- 40 a year; one closes each end of a hollow aluminium beam that presses panels down beside a saw cut.
- Datum: y = 0 on the cut line, z = 0 at the beam's underside.
- Beam: 320 mm wide, walls from z = 18, lid's top at z = 640; all welded on.
- An arm at z = 610 to 640 with two gussets down to z = 460, at y = ±32, is welded outside. A cylinder presses on it with 4.7 kN, 100 mm out.
- A levelling shaft of 50 mm passes at y = -60, z = 370. Its bearing has two M10 screws 99 mm apart and is 125 mm long and 73 mm wide.
- A guide bushing, centred on y = 105, z = 350, has M8 screws on 58 x 110 mm, reaching 15 mm in.
- The blade, 4.8 mm wide, rises through the end to z = 135.

This plate turns the cylinder's push into the beam, and it has to take threads in soft metal. Both ask for thickness, and I choose 20 mm of 5052, which welds to the rest of the beam. The M8 screws then hold over nearly two diameters.

The arm's moment is 4.7 x 100 = 470 N m. The gussets bring it in as about 3.1 kN at their lower ends, 150 mm under the arm. Between walls 308 mm apart, a strip 150 mm high sees about 19 MPa.

The outline is 320 x 622 mm, laser-cut. A slot 20 mm wide runs from below up to z = 160 for the blade, 25 mm over its highest point. The shaft gets a 56 mm hole. Its bearing stands upright, with the screws at z = 320.5 and 419.5: its top is then at z = 433, 27 mm below the gussets. All threads are cut after welding, so that shaft and guide line up.

CAD program (build123d, mm):

```python
"""Press end."""

from build123d import *

def grid(us, vs):
    return [(u, v) for u in us for v in vs]


def both(size):
    return (-size, size)


SHAFT = (50, 5)
FLANGE_HOLES = both(49.5)
BUSHING_HOLES = grid(both(29), both(55))
PRESS_W = 320
PRESS_H = 640
PRESS_END_T = 20
RUBBER_T = 8
SOLE_T = 10
SOLE_GAP = 10
PRESS_BUSH = (105, 350)
LEVEL_AXIS = (-60, 370)
YZ = Plane.YZ


def rect(u0, u1, v0, v1):
    return [(u0, v0), (u1, v0), (u1, v1), (u0, v1)]


def outline(plane, points, radius=0):
    if sum(u0 * v1 - u1 * v0 for (u0, v0), (u1, v1) in zip(points, [*points[1:], points[0]])) < 0:
        points = points[::-1]
    with BuildSketch(plane) as sketch:
        Polygon(*points, align=None)
        if radius:
            fillet(sketch.vertices(), radius)
    return sketch.sketch


def plate(plane, points, thickness, radius=0, mode=Mode.ADD):
    """A flat outline, half of its thickness to each side of the plane."""
    extrude(outline(plane.offset(-thickness / 2), points, radius), thickness, dir=plane.z_dir, mode=mode)


def holes(plane, d, points):
    with Locations(plane):
        with Locations(*points):
            Hole(d / 2)


def shifted(points, du, dv):
    return [(u + du, v + dv) for u, v in points]


PRESS_LOW = RUBBER_T + SOLE_T


def press_bulkhead(half, top, thickness):
    """With ways for the blade and the levelling shaft."""
    plate(YZ, rect(-half, half, PRESS_LOW, top), thickness)
    plate(YZ, rect(-SOLE_GAP, SOLE_GAP, 0, 160), thickness, 8, Mode.SUBTRACT)
    holes(YZ, SHAFT[0] + 6, [LEVEL_AXIS])


with BuildPart() as part:
    press_bulkhead(PRESS_W / 2, PRESS_H, PRESS_END_T)
    holes(YZ, 10, shifted(grid((0,), FLANGE_HOLES), *LEVEL_AXIS))
    holes(YZ, 8, shifted(BUSHING_HOLES, *PRESS_BUSH))

result = part.part
```
